Needed: 990,000 sheets a year for the rotor core of an eight-pole servo motor with surface magnets.

The core is three stacks, each 33 mm long. To smooth the torque, the poles of each stack are turned by 5° from those of the next.

- Shaft: a knurled seat of 30.06 mm. Three keys stand in a single line along it. They are 3 mm wide and reach 16.2 mm from the axis.
- Magnets: eight arcs per stack at 45°, 15.6 mm wide, with an inner radius of 22.3 mm. They are glued on with a film of 0.05 mm and must be held in place while the glue cures.
- Torque: 53 N m at peak, shared by the three stacks, in both directions.
- The motor reverses often, so low inertia is welcome.

One sheet can serve all three stacks if it carries three keyways. Each lies in its own gap between two poles: one 5° to one side of the gap's middle, one on it, and one 5° to the other side. Whichever keyway goes on the keys sets the stack's angle, so one die is enough.

The sheet is 0.5 mm electrical steel. Bore, holes and rim are cut in one stroke so that they run true to each other. The 30 mm bore presses on the knurl, and the 44.5 mm rim leaves the 0.05 mm for glue. Eight ribs, 1.2 mm wide and 0.8 mm high, stand between the magnets and space them.

A 4 mm hole under each pole takes out mass where the flux divides and little iron is needed. The keyways stay away from the poles' centre lines, because there their floor at 16.4 mm would break into a hole that starts at 16.3 mm.

The part in build123d (millimetres):

```python
"""Rotor lamination."""

from build123d import *

LAMINATION = 0.5
CORE_D = 30
ROTOR_KEY = (3, 16, 1.8, 1.4)
KEY_PLAY = 0.04
POLES, ROWS, SKEW = 8, 3, 5
ROTOR_D = 44.5
NIB_W, NIB_H = 1.2, 0.8  # ribs between the magnets
LIGHT_D, LIGHT_AT = 4, 18.3  # a lightening hole under each pole
POLE_PITCH = 360 / POLES
KEYWAYS = [(3 * row + 0.5) * POLE_PITCH - (row - 1) * SKEW for row in range(ROWS)]


def keyways(sizes, bore, angles):
    with BuildSketch() as ways:
        with Locations(*[Rot(0, 0, a) * Pos(bore / 2, 0) for a in angles]):
            RectangleRounded(2 * sizes[3], sizes[0] + KEY_PLAY, 0.2)
    return ways.sketch


def rotor_sketch():
    with BuildSketch() as rotor:
        Circle(ROTOR_D / 2)
        with PolarLocations(ROTOR_D / 2, POLES, POLE_PITCH / 2):
            Rectangle(2 * NIB_H, NIB_W)
        Circle(CORE_D / 2, mode=Mode.SUBTRACT)
        add(keyways(ROTOR_KEY, CORE_D, KEYWAYS), mode=Mode.SUBTRACT)
        with PolarLocations(LIGHT_AT, POLES):
            Circle(LIGHT_D / 2, mode=Mode.SUBTRACT)
    return rotor.sketch


with BuildPart() as lamination:
    extrude(rotor_sketch(), amount=LAMINATION)

result = lamination.part
```
